- A rubber switch strip runs round the front half of a robot's base. Its two ends, one on each side, must be covered so that nothing catches and peels them.
- Datum: the base's axis, and the floor as z 0.
- Base wall: a cone of radius 275.5 at z 30, leaning inward 4°.
- Strip: z 30 to 43, outer radius 284.5. It ends 13 to the side of the fixing point.
- Fixing point: a 4.5 mm hole in the wall at z 60, with an M4 thread behind it.
- Room: above z 25 and within radius 300.
- Load: scraping along a door frame, up to 200 N, which is all the tyres can push.
- Seen by guests, splashed by mops. Yearly need: 300.

The cover must stand prouder than the strip, or a door frame would still reach the strip's end. It is 14 deep from the wall, about 4 to 5 beyond the rubber.

It is a block of 25 × 41 that ends 0.5 from the strip, its back hollowed to the base's cone so that it sits without rocking. The front edges are rounded by 2 at the top and bottom. On the two upright ones that is too little: a frame that slides along the strip meets a step of 4 to 5, and would catch on the 2 to 3 of it that stay square. So these two are bevelled, 4 deep and 7 wide, a slope of 30° that leads the frame onto the face; they end about 1 or less above the rubber, and still cover it. Rubber that is pressed in bares more of the flank, so a hard scrape from the strip onto the block is still to be tried. PA12 powder printing makes the curved back without a tool, and the block is then filled and painted.

One M4 screw straight through is enough for the pull, but on the face its head would stand 4 proud and a frame could still catch there, which the cover is meant to prevent. So the hole has a counterbore 8 wide and 6 deep, which sinks the head 2 below the face; a screw 16 long reaches 8 behind the block. A scrape of 200 N on the face then tips the block about its edge, 12.5 from the screw: 200 × 14 / 12.5 = 224 N of pull, light for M4. The curved seat helps against turning, but a hard scrape low on the block is still to be tried. With the head sunk, an upright frame touches there first, 29 below the screw, and turns the block with 200 × 29 = 5800 N mm. The screw alone holds about half of that: with some 1000 N of clamp on plastic, a friction of 0.3 and a lever of about 10, it is 3000 N mm. So the block's back is also bonded to the wall with elastic polyurethane adhesive: about 1000 mm² at 0.5 N/mm², on average 15 from the screw, hold 7500 N mm. To change the block, the bond is cut. The block is symmetrical about its middle, so one shape fits both sides.

The part in FreeCAD (millimetres):

```python
"""Bumper end. Caps the safety edge; built at the front of the base."""

import math
import FreeCAD as App
import Part
from FreeCAD import Vector

SIDES = (-1, 1)


def tan(angle):
    return math.tan(math.radians(angle))


PLATE_TOP = 40
CLEAR = {3: 3.4, 4: 4.5, 5: 5.5, 6: 6.6, 8: 9}
ANGLE_HOLE_Z = 20
BASE_R = 275.5
BASE_Z = 30
BASE_DRAFT = 4
BASE_SHOULDER_Z = 122
END_W = 25
END_H = 41
END_T = 14
END_BEVEL = (7, 30)  # width and slope, on the upright front edges: a frame slides up from the strip
END_SINK = (8, 6)  # counterbore: the head of an M4 x 16 lies 2 below the face


def base_radius(z):
    return BASE_R - (z - BASE_Z) * tan(BASE_DRAFT)


def bore(x, y, diameter, depth, above=0):
    """A hole that goes down into the part from the XY plane."""
    return Part.makeCylinder(diameter / 2, depth + above, Vector(x, y, -depth))


# Drawn with the front face on XY, x across and y up the wall
depth = END_T + 3
part = Part.makeBox(END_W, END_H, depth, Vector(-END_W / 2, BASE_Z - PLATE_TOP - 1, -depth))
part = part.makeFillet(3, [e for e in part.Edges if abs(e.CenterOfMass.z + depth / 2) < 0.01])
part = part.makeFillet(2, [e for e in part.Edges if e.CenterOfMass.z > -0.01])

for s in SIDES:
    bevel = Part.makeBox(99, 99, 20, Vector(-49.5, -49.5, 0))
    bevel.Placement = App.Placement(
        Vector(s * (END_W / 2 - END_BEVEL[0]), 0, 0),
        App.Rotation(Vector(0, 1, 0), s * END_BEVEL[1]),
    )
    part = part.cut(bevel)

part = part.cut(bore(0, ANGLE_HOLE_Z, CLEAR[4], END_T + 1))
part = part.cut(bore(0, ANGLE_HOLE_Z, *END_SINK, 1))

# Stand it on the drafted wall of the base
wall = App.Placement(
    Vector(0, -base_radius(PLATE_TOP), PLATE_TOP),
    App.Rotation(Vector(1, 0, 0), 90 - BASE_DRAFT),
)
part = part.transformed((wall * App.Placement(Vector(0, 0, END_T), App.Rotation())).toMatrix())

# The part ends below the round shoulder, so the base is a plain cone here
base = Part.makeCone(base_radius(10), base_radius(BASE_SHOULDER_Z), BASE_SHOULDER_Z - 10, Vector(0, 0, 10))
result = part.cut(base).removeSplitter()
Part.show(result)
```
